- Job: covers the top of a strut damper's tube and gives the foam bump stop a smooth face to land on.
- The tube is 52 mm outside. Its steel rim is rolled in to a 39 mm opening, with an outer edge rounded to 3.5 mm. Under the rim the tube is knurled, for the cap to grip.
- A 25 mm chromed rod slides through the middle and must never be touched.
- The foam's foot is a ring 28 to 40 mm across that spreads as it is squeezed. The end force is about 9 kN.
- A dust bellows with a 61 mm inside diameter slides down over the part.
- It must stay on through rebound, when the foam lifts away.
- -40 to 80 °C, some grit and water; 100,000 a year.

Bare, the rolled rim would offer the foam a narrow steel ring with an open hole inside it. The cap turns this into a flat face from 28 mm across outwards. The 28 mm hole leaves 1.5 mm round the rod.

I mould it in PA6-GF30, which is stiff and needs no paint. The top is 3 mm thick and rests on the steel rim, over which the foam spreads as it is squeezed. Inside the rim it reaches in unsupported by 5.5 mm; its strength there is to be tested. The outer top edge is rounded to 1.5 mm so that it doesn't cut the foam or catch the bellows.

A 13 mm skirt is pressed over the tube's knurl, which holds it. The press fit of 0.08 mm on the diameter wouldn't do so alone: from 20 to 80 °C the plastic outgrows the steel by about 52 × 60 × (40 − 12) × 10⁻⁶ = 0.09 mm. So the knurl must stand 0.2 mm proud of the tube and bite into the skirt. The skirt's last 4 mm widen slightly, so that it starts easily over the tube. At 57.9 mm across it passes inside the bellows with 1.5 mm to spare all round.

The model, in FreeCAD:

```python
"""Striker cap."""

import math

import FreeCAD as App
import Part
from FreeCAD import Vector

TUBE_D = 52
TIGHT = 0.04
STRIKER_SKIRT, STRIKER_WALL, STRIKER_GRIP = 13, 3, 9  # it grips a knurl under the tube's rim
BLEND = 1.5

grip, top = TUBE_D / 2 - TIGHT, STRIKER_WALL
bend = BLEND * math.sqrt(0.5)
arc = Part.Arc(
    Vector(grip - BLEND, 0, 0),
    Vector(grip - BLEND + bend, 0, -BLEND + bend),
    Vector(grip, 0, -BLEND),
).toShape()
lines = Part.makePolygon([
    Vector(grip, 0, -BLEND),
    Vector(grip, 0, -STRIKER_GRIP),
    Vector(grip + 0.15, 0, -STRIKER_SKIRT),
    Vector(grip + top, 0, -STRIKER_SKIRT),
    Vector(grip + top - 0.3, 0, top),
    Vector(14, 0, top),
    Vector(14, 0, 0),
    Vector(grip - BLEND, 0, 0),
])
profile = Part.Face(Part.Wire([arc] + lines.Edges))
cap = profile.revolve(Vector(0, 0, 0), Vector(0, 0, 1), 360)

top_circles = [
    e for e in cap.Edges
    if isinstance(e.Curve, Part.Circle) and abs(e.Curve.Center.z - top) < 1e-6
]
rim = max(top_circles, key=lambda e: e.Curve.Radius)
cap = cap.makeFillet(1.5, [rim])

result = cap
Part.show(result)
```
